This is the last gear in the track drive of a window cleaning robot; it turns the shaft that carries the track's pulley. The shaft's end is 4.96 mm across, with two flats 3.0 mm apart over the last 6.2 mm. The gear must stay on it without a screw or clip. The driving pinion has module 0.8, 12 teeth, 20° pressure angle and a profile shift of +0.3. Its axis is 16.8 mm from the shaft's, and the ratio is 30:12. Measured from the frame's face, where the shaft's bush ends, the pinion lies at 0.3 to 7.3 mm and the case's floor at 6.8 mm. The room is 26.6 mm across. It runs in grease at 50 rpm with 0.33 N m, and 0.6 N m at stall. Annual quantity: 80,000, two a robot.

At stall the teeth carry 0.6 N m / 12 mm = 50 N. A 6.2 mm wide gear leaves 0.3 mm to the bush and to the floor. With sharp root corners its teeth would be only 1.20 mm thick at the root, and 50 N at the tip would bend them there at about 54 MPa, a form factor of 0.19. Acetal yields at some 65 MPa, and sharp corners raise the stress further and start cracks. So each root corner has a fillet of 0.3 mm; it lowers the stress to about 43 MPa and clears the pinion's tips. Acetal suits slow greased running and moulds to size without cutting.

It has 30 teeth of module 0.8. Their shift of -0.3 cancels the pinion's, so the centre distance stays at 16.8 mm. The teeth are thinned by 0.1 mm for backlash.

The bore copies the shaft's two flats and is 0.06 mm tight, so the gear is pressed on and stays. The flats see about 40 MPa at stall, below acetal's yield of some 65 MPa. A 0.5 mm chamfer at one end of the bore guides the shaft in. From the other face a ring is cored 3.8 mm deep between hub and rim. It leaves a 2.4 mm web and keeps the moulding free of thick sections.

The model, in CadQuery:

```python
"""Output gear. z = 0 is the cored face, toward the case's floor and 6.5 mm from the frame's face; z runs toward the frame."""

from math import acos, cos, hypot, pi, radians, sin, tan
import cadquery as cq

DRAFT = 0.6
LAST_M = 0.8
LAST_TEETH = 30
SHIFT = 0.3
TOOTH_ROOT_R = 0.3
OUTPUT_W = 6.2
SHAFT_D = 5
SHAFT_FLAT = 1.5


def gear_outline(module, teeth, shift, backlash=0.1):
    """Involute teeth of 20 degrees, one of them on +x."""
    pitch = module * teeth / 2
    base, tip, root = pitch * cos(radians(20)), pitch + module * (1 + shift), pitch - module * (1.25 - shift)
    middle = base + (tip - base) * 0.45

    def involute(r):
        a = acos(min(base / r, 1))
        return tan(a) - a

    def half(r):
        return (module * (pi / 2 + 2 * shift * tan(radians(20))) - backlash) / 2 / pitch + involute(pitch) - involute(r)

    def point(r, k, side):
        a = 2 * pi * k / teeth + side * half(r)
        return r * cos(a), r * sin(a)

    outline = cq.Workplane("XY").moveTo(*point(root, 0, -1))
    for k in range(teeth):
        outline = (
            outline.lineTo(*point(base, k, -1))
            .threePointArc(point(middle, k, -1), point(tip, k, -1))
            .lineTo(*point(tip, k, 1))
            .threePointArc(point(middle, k, 1), point(base, k, 1))
            .lineTo(*point(root, k, 1))
            .lineTo(*point(root, k + 1, -1))
        )
    return outline.close()


gear = (
    gear_outline(LAST_M, LAST_TEETH, -SHIFT)
    .extrude(OUTPUT_W)
    .edges("|Z")
    .filter(lambda e: hypot(e.Center().x, e.Center().y) < 11)  # the root corners, at a radius of 10.76
    .fillet(TOOTH_ROOT_R)
)

# The ring-shaped core, narrowing with draft on the way up
core_h = OUTPUT_W - 2.4
core_in, core_out = (SHAFT_D + 4.6) / 2, 17.6 / 2
slope = core_h * tan(radians(DRAFT))
core = (
    cq.Workplane("XZ")
    .polyline([(core_in, 0), (core_out, 0), (core_out - slope, core_h), (core_in + slope, core_h)])
    .close()
    .revolve(360, (0, 0, 0), (0, 1, 0))
)

# The bore, with a flat on both sides
bore = (
    cq.Workplane("XY")
    .circle((SHAFT_D - 0.1) / 2)
    .extrude(OUTPUT_W)
    .intersect(
        cq.Workplane("XY").box(2 * (SHAFT_FLAT - 0.03), 2 * SHAFT_D, OUTPUT_W, centered=(True, True, False))
    )  # 0.06 tight on the shaft
)

gear = gear.cut(core).cut(bore)

# Chamfers the mouth of the bore
result = (
    gear.faces(">Z")
    .edges(
        cq.selectors.BoxSelector(
            (-SHAFT_D / 2, -SHAFT_D / 2, OUTPUT_W - 0.01), (SHAFT_D / 2, SHAFT_D / 2, OUTPUT_W + 0.01)
        )
    )
    .chamfer(0.5)
)
```
